The screw that holds a shower's temperature knob sits in a hole in the knob's front. This part closes the hole, keeps soapy water off the screw, and comes out again for service without damage.

Depths are from the seat at the bottom of the front recess:
- Recess above the seat: 13 mm across, 1.5 mm deep; the front should end up flush.
- Below the seat: a bore of 8.6 mm, straight from 1.2 mm down, with an eased mouth.
- The screw's head lies 8.5 mm down.
- On one side a 3 mm wide notch in the knob slopes down to the recess, for a small blade.
- Fitted by thumb, with no tool.
- Visible, next to chrome. 5,000 a year.

An O-ring can both seal the hole and hold the cap by friction, so no thread or clip is needed. A 7 × 1 mm ring sits on a 7 mm groove root. In the 8.6 mm bore its cord has 0.8 mm of room, a squeeze of 20%. The groove is centred 2.5 mm below the seat, past the eased mouth, and is 1.5 mm wide so that the squeezed cord can spread.

The plug is 8.5 mm across and 5 mm long, which guides it straight and stops 3.5 mm short of the screw. The rim is 12.6 mm across and 1.5 mm thick, flush with the knob and 0.2 mm clear all round. Its underside is bevelled 0.8 mm, so a blade in the notch gets beneath it.

It is turned and grooved from brass bar, then polished and chrome plated.

The part in FreeCAD (millimetres):

```python
"""Knob cap."""

import FreeCAD as App
import Part
from FreeCAD import Vector

CAP_D = 13
CAP_T = 1.5
CAP_PLUG = 8.6
CAP_L = 5
CAP_SEAL = 7
CAP_CORD = 1
CAP_SEAL_Z = -2.5

head = Part.makeCylinder((CAP_D - 0.4) / 2, CAP_T)
head = head.makeChamfer(0.3, [e for e in head.Edges if e.BoundBox.ZMin > CAP_T - 0.01])
head = head.makeChamfer(0.8, [e for e in head.Edges if e.BoundBox.ZMax < 0.01])

plug = Part.makeCylinder((CAP_PLUG - 0.1) / 2, CAP_L, Vector(0, 0, -CAP_L))
plug = plug.makeChamfer(0.3, [e for e in plug.Edges if e.BoundBox.ZMax < -CAP_L + 0.01])

# the groove runs the same height above and below the seal's centre plane
groove_h = 1.5 * CAP_CORD / 2
groove = []
for z in (CAP_SEAL_Z, CAP_SEAL_Z - groove_h):
    outer = Part.makeCylinder(CAP_SEAL / 2 + 6, groove_h, Vector(0, 0, z))
    inner = Part.makeCylinder(CAP_SEAL / 2, groove_h, Vector(0, 0, z))
    groove.append(outer.cut(inner))

result = head.fuse(plug).cut(groove)
Part.show(result)
```
